Design the toothed pulley that drives a ball screw. Its partner on the motor has 32 teeth, and the ratio must be 1:1.

Zero is the face that rests on the collar behind the pulley. The journal is 8 mm, with a key 2 mm wide, 10 mm long, standing up to 4.8 mm from the axis. The belt is HTD 3M, 9 mm wide, and runs centred at 12.75 mm; the partner's flanges guide it. The pulley's first 2 mm turn inside a cast window, 21.7 mm wide at the narrowest. A thin M8×1 lock nut, 13 mm across flats, must seat at 15 mm, because a cover closes the case at 21.5 mm. It is tightened with a socket.

Peak torque is 1.0 N m at low speed, top speed 1,875 rpm. We build 6,000 a year.

At this volume the teeth come cheapest from extruded toothed bar in 6061-T6. Each piece is sawn off, then turned, reamed, broached and anodised.

The toothed part is 10.5 mm wide and gives the 9 mm belt 0.75 mm on each side. It needs no flanges. An 18 mm hub, 7.5 mm long, reaches into the cast window with 1.9 mm to spare and brings the teeth to the belt's line.

The pulley is 18 mm long, so a pocket 3 mm deep lets the nut seat at 15 mm, clear of the cover. The pocket is 21 mm wide to take a socket, and still leaves 3.1 mm under the tooth roots.

At 1.0 N m the key presses with 250 N on about 0.8 × 8 mm, or 39 MPa, which is light for this alloy.

The model, in build123d:

```python
"""Screw pulley."""

from math import pi
from build123d import *

JOURNAL_D = 8
LEAD_IN = 0.4
BELT_PITCH = 3
PULLEY_TEETH = 32
PITCH_LINE = 0.38
PULLEY_R = PULLEY_TEETH * BELT_PITCH / (2 * pi) - PITCH_LINE
GROOVE_R, GROOVE_DEPTH, TIP_R = 0.95, 1.3, 0.25
HUB_D = 18
HUB_L = 7.5
FACE_W = 10.5
NUT_POCKET_D, NUT_POCKET = 21, 3
KEY_W = 2
KEYWAY_TO = 5
UP = (Align.CENTER, Align.CENTER, Align.MIN)
DOWN = (Align.CENTER, Align.CENTER, Align.MAX)


def face_at(axis, level, way=1):
    """A work plane square to y or z that looks along way; its own x and y read as (x, z) or (x, y)."""
    return lambda u, v: Location(Plane((u, level, v), z_dir=(0, way, 0)) if axis == "y" else Plane((u, v, level), z_dir=(0, 0, way)))


def holes(face, spots, d, depth, mouth=0.0):
    """Flat-bottomed holes, with a 90 degree mouth of that diameter."""
    with Locations([face(*spot) for spot in spots]):
        Cylinder(d / 2, depth, align=DOWN, mode=Mode.SUBTRACT)
        if mouth:
            Cone(d / 2, mouth / 2, (mouth - d) / 2, align=DOWN, mode=Mode.SUBTRACT)


def pulley_section():
    """The toothed bar that both pulleys are cut from"""
    with BuildSketch() as section:
        Circle(PULLEY_R)
        with PolarLocations(PULLEY_R - GROOVE_DEPTH + GROOVE_R + 1, PULLEY_TEETH):
            SlotCenterToCenter(2, 2 * GROOVE_R, mode=Mode.SUBTRACT)
        fillet(section.vertices().filter_by(lambda v: Vector(v).length > PULLEY_R - 0.01), TIP_R)
    return section.sketch


length = HUB_L + FACE_W
with BuildPart() as pulley:
    extrude(Plane.XY.offset(HUB_L) * pulley_section(), FACE_W)
    Cylinder(HUB_D / 2, HUB_L, align=UP)
    chamfer(pulley.edges().group_by(Axis.Z)[0], LEAD_IN)
    holes(face_at("z", 0, -1), [(0, 0)], JOURNAL_D, length, JOURNAL_D + 2 * LEAD_IN)
    holes(face_at("z", length), [(0, 0)], NUT_POCKET_D, NUT_POCKET)
    Box(KEYWAY_TO, KEY_W, length, align=(Align.MIN, Align.CENTER, Align.MIN), mode=Mode.SUBTRACT)  # DIN 6885 keyway

result = pulley.part
```
